- Job: cover three coloured LEDs on a toy's base and throw their light round the room as separate spots.
- Datum: the ends of two screw bosses, 5 mm across, which the part meets from below. Positions run from the dome's axis.
- Bosses at (-26.5, ±20), for 2.3 mm tapping screws.
- It rises through a round opening of 55 mm, whose top edge is 6.2 mm above the datum. The room under the opening is 57.3 mm across at its narrowest.
- LEDs, 5 mm, at (-2, 0) and (6, ±5); their tips are 0.5 mm above the datum.
- Two posts under the rear rim will be cut to suit it.
- Children press on it and knock it against furniture.
- 200,000 a year.

Spots need many small lenses, and knocks rule out a brittle clear plastic, so this is one polycarbonate moulding, tinted smoke.

The inside is a plain sphere of 25.8 mm radius. Outside, 84 lenslets of 10.4 mm radius stand in rings round a dimpled crown. Each has a focal length of 1 / (0.585 x (1/10.4 - 1/25.8)) = 30 mm, close to the distance from the LEDs, so each throws its own image of them. The wall runs from about 1.0 mm at the lenslets' thinnest edges to 1.6 mm at their middles, even enough to mould clear.

Below them a faceted skirt, 54.6 mm over its corners, passes the 55 mm opening. A 1.3 mm flange, 55.6 mm across, laps the opening by only 0.3 mm a side, too little to hold the dome by itself. Two ears on it take the screws; they lie under the bosses and hold the dome down at the front. At the rear only the lap resists a pull, so a child who grips the dome can lever it up there. The flange must grow to 57 mm across: it then laps the opening by 1 mm a side and still fits the 57.3 mm room. A pull on moulded domes must show that this holds.

The model, in build123d:

```python
"""Dome. Its origin is the inner sphere's centre, on the dome's axis and 3.7 mm above the bosses' ends; DOME_AT, DOME_Z, DOME_FOOT and DOME_EARS are places on the toy."""

from functools import cache
from math import cos, dist, radians, sin
from build123d import *

FAR = 400  # beyond any piece
SCREW_CLEAR = 2.5
DOME_AT, DOME_Z, DOME_R, DOME_FOOT = (56, 0), 47, 27.1, 42
DOME_RINGS = (1, 6, 12, 18, 22, 26, 28)  # cells, from the crown down; the lowest ring is flat
LENSLET_R, LENSLET_TOP, LENSLET_SPAN = 10.4, 27.4, 30  # focal length 30: each cell images the LEDs
DOME_PIP = [(25.5, 0), (25.5, 4.4), (27.6, 3.8), (27.6, 2.8), (27, 2.2), (27, 0)]  # the dimple at its crown: (height, radius)
DOME_EARS = (29.5, 20)
LENS_T = 1.3


def polar(at, radius, angle):
    return at[0] + radius * cos(radians(angle)), at[1] + radius * sin(radians(angle))


EAR_D = 6.6


def convex(planes):
    """The solid behind all these planes, each an outward normal and its distance from the origin."""
    planes = list({tuple(round(v, 6) for v in (*n, d)): (tuple(n), d) for n, d in planes}.values())
    faces = []
    for normal, reach in planes:
        sheet = Plane(Vector(normal) * reach, z_dir=normal)
        ring = [tuple(sheet.origin + sheet.x_dir * u + sheet.y_dir * v) for u, v in ((FAR, FAR), (-FAR, FAR), (-FAR, -FAR), (FAR, -FAR))]
        for (a, b, c), limit in planes:
            over = [a * x + b * y + c * z - limit for x, y, z in ring]
            if ring and max(over) > 1e-7:
                steps, ring = zip(ring, ring[1:] + ring[:1], over, over[1:] + over[:1]), []
                for p, q, s, t in steps:
                    ring += [p] * (s <= 0)
                    if s * t < 0:
                        ring.append(tuple(i + (j - i) * s / (s - t) for i, j in zip(p, q)))
        ring = [p for p, q in zip(ring, ring[1:] + ring[:1]) if dist(p, q) > 1e-6]
        if len(ring) > 2:
            faces.append(Face(Wire.make_polygon(ring)))
    solid = Solid(Shell(faces))
    return solid if solid.volume > 0 else -solid


def turned(axis, rows, inset=0):
    """A body of revolution about the x axis of that plane, through rows of (x, radius)."""
    with BuildPart() as body:
        with BuildSketch(axis):
            Polygon(*[(x, r) for x, r in rows], *[(x, -r) for x, r in rows[::-1] if r], align=None)
            if inset:
                offset(amount=-inset, kind=Kind.INTERSECTION)
            split(bisect_by=Plane.XZ, keep=Keep.BOTTOM)
        revolve(axis=Axis(axis.origin, axis.x_dir))
    return body.part


def both(points, k=1):
    """These points and their mirror images across coordinate k."""
    return [*points, *[(*p[:k], -p[k], *p[k + 1:]) for p in points if p[k]]]


def upright(at):
    """A plane whose x axis stands up through this point of the level z = 0."""
    return Plane((*at, 0), x_dir=(0, 0, 1), z_dir=(0, 1, 0))


@cache
def make_dome():
    """A honeycomb of convex lenslets, over a faceted skirt, throws the LEDs' light as coloured spots."""
    step, height = 90 / len(DOME_RINGS), DOME_Z - DOME_FOOT
    rings = [*enumerate(DOME_RINGS), (len(DOME_RINGS) - 2 / step, DOME_RINGS[-1])]
    facing = [[Vector(*polar((0, 0), sin(radians(k * step)), 360 * (i + round(k) % 2 / 2) / count), cos(radians(k * step))) for i in range(count)] for k, count in rings]
    cells, skirt = sum(facing[:-2], []), sum(facing[-2:], [])
    ears = [(x - DOME_AT[0], y) for x, y in both([DOME_EARS])]
    with BuildPart() as dome:
        add(convex([*((n, DOME_R - LENS_T / 2) for n in cells), *((n, DOME_R) for n in skirt), (Vector(0, 0, -1), height)]))
        add([Solid.make_sphere(LENSLET_R, Plane(n * (LENSLET_TOP - LENSLET_R), z_dir=n), angle1=90 - LENSLET_SPAN) for n in cells[1:]])
        add(turned(upright((0, 0)), DOME_PIP))
        with BuildSketch(Plane.XY.offset(-height)):
            Circle(DOME_R + 0.7)
            for at in ears:
                SlotCenterPoint((at[0] * 0.85, at[1] * 0.85), at, EAR_D)
            with Locations(*ears):
                Circle(SCREW_CLEAR / 2, mode=Mode.SUBTRACT)
        extrude(amount=LENS_T)
        with BuildSketch(Plane.XZ):
            with BuildLine():
                inner = DOME_R - LENS_T
                arc = CenterArc((0, 0), inner, 2, 88)
                Polyline(arc @ 1, (0, -height), (inner + 0.2, -height), arc @ 0)
            make_face()
        revolve(axis=Axis.Z, mode=Mode.SUBTRACT)
    return dome.part


result = make_dome()
```
